- Closes one end of the shallow steel pan under an oil-filled transformer tank, and carries the lower edge of the thin wall above.
- Datum: the pan floor's top face and the pan's centre line.
- The pan is folded from 6 mm S235. Its sides stand 558 mm apart inside and 130 mm high, with an inside bend radius of 6 mm.
- The 1.5 mm corrugated wall laps the top 10 mm of the outer face. This edge must stay straight, or the lap bends.
- Four 6 mm gussets stand against the inner face, 60 and 240 mm either side of the centre line and 120 mm high.
- Load in a fault: 34 kPa of oil pressure, and about 9.6 N per mm outward from the wall along the top edge.
- Hot mineral oil inside; rain and −25 to 40 °C outside.
- 500 a year.

The plate has to seal a folded pan and hold a thin wall's edge straight. I laser cut it from S235, which welds to the pan, and paint it after welding.

It measures 558 × 130 mm, so it stands on the floor between the sides and ends level with them. Its two lower corners have a 6 mm radius to follow the bends; square corners would foul them.

The load along the top sets the thickness. Between gusset faces the span is 174 mm. If the upper 65 mm of the plate carries the wall's push and its own oil pressure, the load is 9.6 + 0.034 × 65 = 11.8 N per mm, and the bending moment 11.8 × 174² / 12 = 29,800 N mm. At 6 mm that gives 29,800 / (65 × 6² / 6) = 76 MPa. At 3 mm it would be four times as much, about 305 MPa, which is past the steel's 235 MPa yield. Six millimetres also matches the pan, so both sides of the weld heat alike.

The part in build123d (millimetres):

```python
"""Pan end. z = 0 is the pan's underside, 6 below the floor's top face, on which the plate stands."""

from build123d import *

TANK_W = 570
PAN_H, PAN_T, PAN_R = 136, 6, 6


def outline(points, plane=Plane.XY):
    """A closed outline; a third number rounds that corner."""
    with BuildSketch(plane) as sketch:
        Polygon(*[p[:2] for p in points], align=None)
        for u, v, radius in (p for p in points if len(p) == 3):
            fillet(sketch.vertices().sort_by_distance((u, v, 0))[0], radius)
    return sketch.sketch


def pan_section(inset):
    half, radius = TANK_W / 2 - inset, PAN_R + PAN_T - inset
    return outline([(-half, inset, radius), (half, inset, radius), (half, PAN_H), (-half, PAN_H)], Plane.YZ)


with BuildPart() as end:
    extrude(pan_section(PAN_T), PAN_T, dir=(1, 0, 0))

result = end.part
```
